This part carries the whole motor from the pump's plate. All depths are behind the mounting face.

- Plate: flat, four M4 screws on a 30 mm circle, 45° either side of the lead direction, entering 8 mm.
- Bearings: two, 8 × 16 × 5, at 0 to 5 and 45 to 50. Locate the outer rings only; the inner rings are 10.4 across. An 8 mm shaft runs through.
- Wound core: bore 19, from 16.4 to 47.5, bonded, with a 2 × 2 × 10 key centred at 33 on the lead side. The core's keyway reaches 10.4 from the axis.
- Winding: within 20 of the axis and no nearer the face than 9.3, except at the joints.
- Lead joints: three, 4 across at 4.2 pitch, centred at 7, from 13 to 22 off the axis. Their braid, 14 × 5.5, leaves sideways.
- A 50 mm rotor shell spins from 11.5 onward.

Reaction torque peaks at 1.9 N m. We need 1,500 a year.

Face, skirt and bearing tube are one piece of 6061-T6, turned from bar, then milled, tapped and anodised, so no joint comes between the mounting face and the bearings.

The front wall is 5 mm thick. The screws see only 1.9 N m / 15 mm / 4 = 32 N each. The tube is 18.9 mm outside, which leaves 0.05 mm of glue round the core, and a 21 mm shoulder stops the core at 16.4. The seats are 16.01 mm, for bonding without squeezing the thin rings. The 12 mm bore between them leaves a 2 mm shoulder that stays clear of the inner rings. Around the rear seat 1.4 mm of wall remains.

The skirt ends at 11 mm, half a millimetre short of the spinning shell. The lead exit is a closed window, 14 × 5.5 mm, with 1.25 mm of skirt left below it. It runs inward as a trough 0.75 mm deep in the wall, which keeps metal off the joints. The key sinks 1.2 mm into the tube.

The model, in build123d:

```python
"""Front cap. Mounting face, skirt and bearing tube in one; the origin is the middle of the face."""

import math
from build123d import *

BODY_D, BODY_L = 50, 60
CAP_L = 11
EDGE = 0.2
LEAD_IN, SPIGOT_LEAD = 0.3, 0.5  # chamfers of bores and of spigots
BEARING_D = 16
BEARING_W = 5
HOUSING_D = BEARING_D + 0.01  # H7 seats: the outer rings are bonded in, and keep their radial clearance
FACE_ROUND = 0.5
MOUNT_PCD, MOUNT_COUNT, MOUNT_ANGLE, MOUNT_SINK = 30, 4, 45, 4.6  # the pump plate's M4 pattern
M4 = 4
FRONT_WALL, SKIRT_BORE = 5, 46
TUBE_END, TUBE_BORE, SHOULDER_D = 50, 12, 21
EXIT_W, EXIT_H, EXIT_DOWN = 14, 5.5, 7
EXIT_FLOOR = 11  # the exit runs in to here, as a trough that keeps the wall 0.75 off the splices
KEY_W, KEY_L, KEY_SUNK, KEY_DOWN = 2, 10, 1.2, 33  # DIN 6885 A 2 x 2 x 10
SHEETS = 86
SHEET_T = 0.35
CORE_BORE = 19
CORE_Z = 13
GLUE = 0.05  # bond line
PLATE_T = 0.5
TUBE_D = CORE_BORE - 2 * GLUE
WOUND_Z = CORE_Z - PLATE_T
WOUND_L = SHEETS * SHEET_T + 2 * PLATE_T
WOUND_TOP = WOUND_Z + WOUND_L
SHOULDER_DOWN = BODY_L - WOUND_TOP


def corners(sketch, *places):
    """The corners of a half section that lie at these radii and heights."""
    return [v for v in sketch.vertices() if any(math.dist((v.X, v.Y), p) < 1e-6 for p in places)]


rim, seat, skirt, tube, bore, shoulder = (d / 2 for d in (BODY_D, HOUSING_D, SKIRT_BORE, TUBE_D, TUBE_BORE, SHOULDER_D))
with BuildPart() as cap:
    with BuildSketch(Plane.XZ) as half:
        Polygon((seat, 0), (seat, -BEARING_W), (bore, -BEARING_W), (bore, BEARING_W - TUBE_END), (seat, BEARING_W - TUBE_END),
                (seat, -TUBE_END), (tube, -TUBE_END), (tube, -SHOULDER_DOWN), (shoulder, -SHOULDER_DOWN), (shoulder, -FRONT_WALL),
                (skirt, -FRONT_WALL), (skirt, -CAP_L), (rim, -CAP_L), (rim, 0), align=None)
        fillet(corners(half, (rim, 0)), FACE_ROUND)
        chamfer(corners(half, (rim, -CAP_L)), EDGE)
        chamfer(corners(half, (seat, 0), (seat, -TUBE_END)), LEAD_IN)
        chamfer(corners(half, (tube, -TUBE_END)), SPIGOT_LEAD)
    revolve(axis=Axis.Z)
    with PolarLocations(MOUNT_PCD / 2, MOUNT_COUNT, MOUNT_ANGLE):
        CounterSinkHole(M4 / 2, MOUNT_SINK / 2, FRONT_WALL, 90)
    with BuildSketch(Plane.YZ.offset(EXIT_FLOOR)):  # lead exit
        with Locations((0, -EXIT_DOWN)):
            SlotOverall(EXIT_W, EXIT_H)
    extrude(amount=rim, mode=Mode.SUBTRACT)
    with BuildSketch(Plane.YZ.offset(tube - KEY_SUNK)):  # keyway
        with Locations((0, -KEY_DOWN)):
            SlotOverall(KEY_L, KEY_W, rotation=90)
    extrude(amount=KEY_W, mode=Mode.SUBTRACT)

result = cap.part
```
